- 4,000 a year, for a 430 g robot car that runs on smooth classroom floors.
- Gives grip for driving and for turning on the spot, where it scrubs sideways.
- Sits on a rigid rim. Measured from the rim's outer face: a lip of 54 mm diameter for the first 2.8 mm, then a band of 61.8 mm diameter up to 12.2 mm, narrowing by 0.2 mm toward the back. Behind the band the rim is open.
- The car's side wall is 19.5 mm in from the same face.
- The axle is 33 mm above the floor; up to 1 mm more does no harm.
- Drive torque is 0.078 N m at most, which is 2.4 N at the tread.
- Fitted by hand at a bench, from the side facing the car. It must not creep off or turn on the rim.

I mould it in TPE, soft enough to stretch on without tools or glue. The section is a channel: a 2.8 mm wall, tread blocks included, and a 2.8 mm bead on each side of the band, 15 mm wide in all. The beads have a 54 mm bore. The outer one stretches about 14 % to pass the band; then the two trap it from both sides.

The bore is 60.4 mm on a 61.8 mm band, and that 2.3 % of stretch carries the drive. It also swells the tyre from 66 mm as moulded to about 67 mm, which lifts the axle by some 0.6 mm, within the allowance.

The tread has 30 pitches of blocks, with grooves up to 0.8 mm deep on the flat and about 1.3 mm at the shoulders. The main ones run out through the rounded shoulders, so a mould parted round the middle can draw off. The shallow grooves that run round the tyre release because the tread gives. The tyre is then stripped off its ring core.

CAD program (CadQuery, mm):

```python
"""Tyre. Its axis is z; z = 0 is the middle of its width, 7.5 mm in from the rim's outer face."""

import cadquery as cq

WHEEL_D = 66
WHEEL_W = 15
RIM_D = 54
TYRE_WALL, SHOULDER_R, TREAD_BLOCKS, TREAD_DEPTH, CENTRE_RIB = 2.8, 3, 30, 0.8, 2.6
TYRE_BORE_R = WHEEL_D / 2 - TYRE_WALL


def both(*points):
    return [(x, side * y) for x, y in points for side in (-1, 1)]


r, half, bead_r = WHEEL_D / 2, WHEEL_W / 2, RIM_D / 2

# one pitch of one shoulder
grooves = (
    cq.Workplane("YZ", origin=(r - 4, 0, 0))
    .moveTo(-2.8 + 1 / 2, CENTRE_RIB / 2 + half / 2)
    .rect(1, half)
    .polyline([(-0.6, 3), (3, 3), (3, 3.8), (0.2, 3.8), (0.2, half), (-0.6, half)])
    .close()
    .moveTo(1.3 + 1.7 / 2, 5.2 + half / 2)
    .rect(1.7, half)
    .extrude(5)
)
# the groove's floor follows the shoulder
floor = (
    cq.Workplane("XZ")
    .polyline([(0, 0), (r - TREAD_DEPTH, 0), (r - TREAD_DEPTH, half - SHOULDER_R), (r - SHOULDER_R - 0.2, half), (0, half)])
    .close()
    .revolve(360, (0, 0, 0), (0, 1, 0))
)
grooves = grooves.cut(floor)

section = (
    cq.Sketch()
    .push([((bead_r + r) / 2, 0)])
    .rect(r - bead_r, WHEEL_W)
    .reset()
    .vertices(">X")
    .fillet(SHOULDER_R)
    .reset()
    .push([(bead_r, 0)])
    .rect(2 * (TYRE_BORE_R - bead_r), WHEEL_W - 2 * TYRE_WALL, mode="s")  # takes the rim's band
    .reset()
    .push(both((r, CENTRE_RIB / 2)))
    .rect(2 * TREAD_DEPTH - 0.4, 0.8, mode="s")
    .reset()
)
tyre = cq.Workplane("XZ").placeSketch(section).revolve(360, (0, 0, 0), (0, 1, 0))

tread = [
    shoulder.rotate((0, 0, 0), (0, 0, 1), i * 360 / TREAD_BLOCKS).val()
    for shoulder in (grooves, grooves.rotate((0, 0, 0), (1, 0, 0), 180))
    for i in range(TREAD_BLOCKS)
]
tyre = tyre.cut(cq.Workplane(obj=cq.Compound.makeCompound(tread)))

result = tyre
```
